- Job: seal a connector pedestal to the flat top of a motor housing (IP65), and keep five leads off the edges of the window below it.
- Datum: connector axis on the housing's top; x toward the shaft end.
- Pedestal foot: x = -20.5 to 30.5, y = ±20, walls 2.5 mm thick. Four metal pads, 6.4 mm across and 0.8 high, at (±14.7, ±14.7) clamp on the housing.
- Window: 25 along x, 24 across, corner radius 4.5, centred. It opens into an 81 mm bore whose axis lies 44.5 below the top.
- Earth screw with an 8 mm toothed washer at (23.2, -12.5): it must bite on bare metal. The lug on the washer points toward +y, 0.5 mm above the housing.
- Leads: three of 2 mm and two of 1.3 mm.
- Heat: the lower end hangs near a winding at about 135 °C.
- Quantity: 12,000 a year.

One moulding does both jobs: a flat gasket, and a liner that hangs from it through the window. A separate grommet could slip out while the leads are pulled through. The liner rules out die-cutting, and the winding's heat calls for FKM.

The flat part is 1 mm thick. The pads stop it at 0.8, a squeeze of 20 per cent whatever the screws' torque. Holes of 6.6 mm let the pads through to the metal.

The liner has 1 mm walls and leaves 23 x 22 mm for the leads. Its lower end is cut to the curve of the bore, so it does not stand into the motor. With the flat part resting on the housing, it ends 0.1 mm above the window's lower edge, which stays 1 mm behind the rubber's inner face, out of the leads' way.

A slot 8.5 mm wide frees the earth washer, and its length frees the lug, which lies lower than the rubber's top. Ahead of it 3.3 mm of rubber remains, which covers the pedestal's 2.5 mm front wall.

The model, in FreeCAD:

```python
"""Pedestal gasket. A liner hangs from it through the housing's window down to the bore, as the grommet of the leads; a slot leaves the earth screw free.
z = 0 is the flat part's underside, drawn 0.1 below the housing's top so that both faces share the squeeze."""

import math
import FreeCAD as App
import Part
from FreeCAD import Vector

GASKET_T, GASKET_GAP = 1, 0.8  # free, and squeezed to the height of the pads on which the screws clamp
SQUEEZE = (GASKET_T - GASKET_GAP) / 2
FOOT_PAD_D = 6.4
PAD_PLAY = 0.2
TOOTHED_WASHER = (4.3, 8, 0.5)
HOUSING = 89
REAR_BORE = 81
WINDOW_L, WINDOW_W, WINDOW_R, LINER_T, LINER_L = 25, 24, 4.5, 1, 6.3
EARTH_X = -98.3
EARTH_Y = -12.5
POWER_PLUG_X = -121.5
PEDESTAL_W = 40
PEDESTAL_REAR = 20.5
PEDESTAL_FRONT = 30.5
PEDESTAL_EDGE_R = 1.5
SHELL_HOLES = 29.4


def polar(radius, degrees):
    return radius * math.cos(math.radians(degrees)), radius * math.sin(math.radians(degrees))


def circle_of(radius, angles):
    return [polar(radius, a) for a in angles]


def square_of(side):
    return circle_of(side / math.sqrt(2), (45, 135, 225, 315))


def rounded_box(length, width, height, radius, x, z):
    """Box with rounded upright edges, centred on (x, 0), its underside at z."""
    box = Part.makeBox(length, width, height, Vector(x - length / 2, -width / 2, z))
    upright = [e for e in box.Edges if abs(e.CenterOfMass.z - z - height / 2) < 1e-6]
    return box.makeFillet(radius, upright)


def slot_along_y(x, reach, width, height):
    """Slot with its end centres at (x, -reach) and (x, reach)."""
    r = width / 2
    a, b = Vector(x + r, -reach, 0), Vector(x + r, reach, 0)
    c, d = Vector(x - r, reach, 0), Vector(x - r, -reach, 0)
    outline = Part.Wire([
        Part.LineSegment(a, b).toShape(),
        Part.Arc(b, Vector(x, reach + r, 0), c).toShape(),
        Part.LineSegment(c, d).toShape(),
        Part.Arc(d, Vector(x, -reach - r, 0), a).toShape(),
    ])
    return Part.Face(outline).extrude(Vector(0, 0, height))


length, middle = PEDESTAL_FRONT + PEDESTAL_REAR, (PEDESTAL_FRONT - PEDESTAL_REAR) / 2
slot = TOOTHED_WASHER[1] + 0.5

gasket = rounded_box(length + 0.6, PEDESTAL_W + 0.6, GASKET_T, PEDESTAL_EDGE_R, middle, 0)
for x, y in square_of(SHELL_HOLES):
    gasket = gasket.cut(Part.makeCylinder((FOOT_PAD_D + PAD_PLAY) / 2, GASKET_T, Vector(x, y, 0)))
gasket = gasket.cut(slot_along_y(EARTH_X - POWER_PLUG_X, abs(EARTH_Y), slot, GASKET_T))

liner = rounded_box(WINDOW_L, WINDOW_W, LINER_L, WINDOW_R, 0, -LINER_L)
bore = Part.makeCylinder(REAR_BORE / 2, 2 * WINDOW_L)
bore.Placement = App.Placement(Vector(-WINDOW_L, 0, SQUEEZE - HOUSING / 2), App.Rotation(Vector(0, 1, 0), 90))
gasket = gasket.fuse(liner).removeSplitter().cut(bore)

opening = rounded_box(WINDOW_L - 2 * LINER_T, WINDOW_W - 2 * LINER_T, GASKET_T + LINER_L,
                      WINDOW_R - LINER_T, 0, -LINER_L)
gasket = gasket.cut(opening).removeSplitter()

result = gasket
Part.show(result)
```
